Behind the wearer's waist, an exoskeleton's pelvic beam carries two sliding bars and the cables to both legs. This part hides them.

Datum: the beam's centre on the back plate's rear face; x sideways, y up, z rearward.
- The beam is 300 × 70 mm and 20 mm deep. Its rear wall is 3.8 mm thick, with a moving bar 0.1 mm under it.
- The back plate's margin reaches y = ±38 mm.
- Levers at x = ±130 mm and plungers at x = ±105 mm leave the underside at z = 8 mm; the plungers' knobs are 18 mm across.
- Two 6 mm harnesses cross behind the beam in separate layers, leave at both ends, and come from a case above y = 39 mm through a way at x = −5 to 65 mm, z up to 46 mm.
- It bears knocks from chairs, but no other load.
- 100 a year.

A hood open at both ends, with cut-outs above and below, could come from a two-part tool if all its openings could be reached along z. Only the cable opening can't, under its roof, and would call for a side core. At 100 a year I spare the tool, sinter it in PA12 with 2 mm walls and paint it.

The flanks stand 37.7 mm from the centre, so the rim rests on the plate's margin. The drafted walls clear the beam by 0.7 mm at the rim and 0.3 mm at its rear edge. The hood is 48 mm deep, which leaves 26 mm behind the beam for the two layers of cable.

From x = 91 mm outward the lower wall is cut away to z = 18 mm, past the knobs. A 70 mm opening in the upper wall meets the case's cable way. The cables need the room of the bevel from y = 28 mm up. Merely cut away there, it would show both harnesses from behind in a gap at least 11 mm high below the case. So a 2 mm roof at z = 46 to 48 mm carries the rear face on over the opening to y = 37.7 mm, level with the rim, and 2 mm sides close it down to the bevel. Between the roof and the case's leaning wall, a seam of 3 mm is left.

Two bosses at x = ±135 mm stand on the beam. Their screw seats lie at z = 24.5 mm, so an M3 × 8 fills most of the 3.8 mm wall and stops 0.4 mm short of the moving bar.

The part in build123d (millimetres):

```python
"""Waist cover. It hides the pelvic beam and the harnesses behind it."""

import math
from build123d import *

WALL = 2
DRAFT = 1
SLOPE = math.tan(math.radians(DRAFT))
CLEAR = {3: 3.4, 4: 4.5, 5: 5.5, 6: 6.6}
BOSS_D = 9


def pairs(x, ys):
    return [(side * x, y) for y in ys for side in (-1, 1)]


BEVEL = 7
BEAM_L, BEAM_H, BEAM_T = 300, 70, 20
BEAM_PLUNGER_X = 105
WAIST_COVER_T, WAIST_COVER_SEAT, WAIST_COVER_SCREWS = 48, BEAM_T + 4.5, pairs(135, (-15,))
HARNESS_WAY = 70  # width of the opening from this cover into the back case
POWER_BOARD_AT = (30, 92)
UP = (Align.CENTER, Align.CENTER, Align.MIN)


def outline(corners):
    """A face through corners (x, y) or (x, y, radius)."""
    face = Face(Wire.make_polygon([c[:2] for c in corners]))
    for x, y, radius in (c for c in corners if len(c) > 2 and c[2]):
        face = face.fillet_2d(radius, [face.vertices().sort_by_distance((x, y, 0))[0]])
    return face if face.normal_at().Z > 0 else -face


def symmetric(corners):
    """Corners on +x, and the same again on -x."""
    return [*corners, *((-x, *rest) for x, *rest in corners[::-1])]


def posts(spots, d, z0, z1, mode=Mode.ADD):
    """Cylinders along z."""
    with Locations(*[(x, y, min(z0, z1)) for x, y in spots]):
        Cylinder(d / 2, abs(z1 - z0), align=UP, mode=mode)


def holes(spots, d, z0, z1):
    posts(spots, d, z0, z1, Mode.SUBTRACT)


def block(x, y, z, mode=Mode.ADD):
    """A box between the limits on each axis."""
    with Locations([(min(x), min(y), min(z))]):
        Box(*(abs(b - a) for a, b in (x, y, z)), align=Align.MIN, mode=mode)


def about(size, middle=0):
    return middle - size / 2, middle + size / 2


def hood(half, low, high, inset=0):
    """Section of a cover: open side at low, outer face at high, bevelled and blended toward both flanks."""
    flank, face, radius = half - inset, high - inset, 8 - inset
    return outline(symmetric([(flank, low), (flank - SLOPE * (high - BEVEL - low), high - BEVEL - 0.62 * inset, radius), (half - 2 * BEVEL - 0.24 * inset, face, radius)]))


half, start = BEAM_H / 2 + WALL + 0.7, Plane.YZ.offset(-BEAM_L / 2)
with BuildPart() as cover:
    extrude(start * hood(half, 0, WAIST_COVER_T), amount=BEAM_L)
    # In place of the bevel, a roof with two sides hides the harnesses on their way into the case
    block(about(HARNESS_WAY + 2 * WALL, POWER_BOARD_AT[0]), (0, half), (WAIST_COVER_T - BEVEL, WAIST_COVER_T))
    extrude(start * hood(half, 0, WAIST_COVER_T, WALL), amount=BEAM_L, mode=Mode.SUBTRACT)
    for side in (-1, 1):  # room for lever and plunger
        block((side * (BEAM_PLUNGER_X - 14), side * BEAM_L), (-half, -BEAM_H / 2), (0, BEAM_T - 2), Mode.SUBTRACT)
    block(about(HARNESS_WAY, POWER_BOARD_AT[0]), (0, half + 1), (BEAM_T + 3, WAIST_COVER_T - WALL), Mode.SUBTRACT)
    posts(WAIST_COVER_SCREWS, BOSS_D + 2, BEAM_T, WAIST_COVER_T - 1)
    holes(WAIST_COVER_SCREWS, CLEAR[3], BEAM_T, WAIST_COVER_T)
    holes(WAIST_COVER_SCREWS, 6.5, WAIST_COVER_SEAT, WAIST_COVER_T)

result = cover.part
```
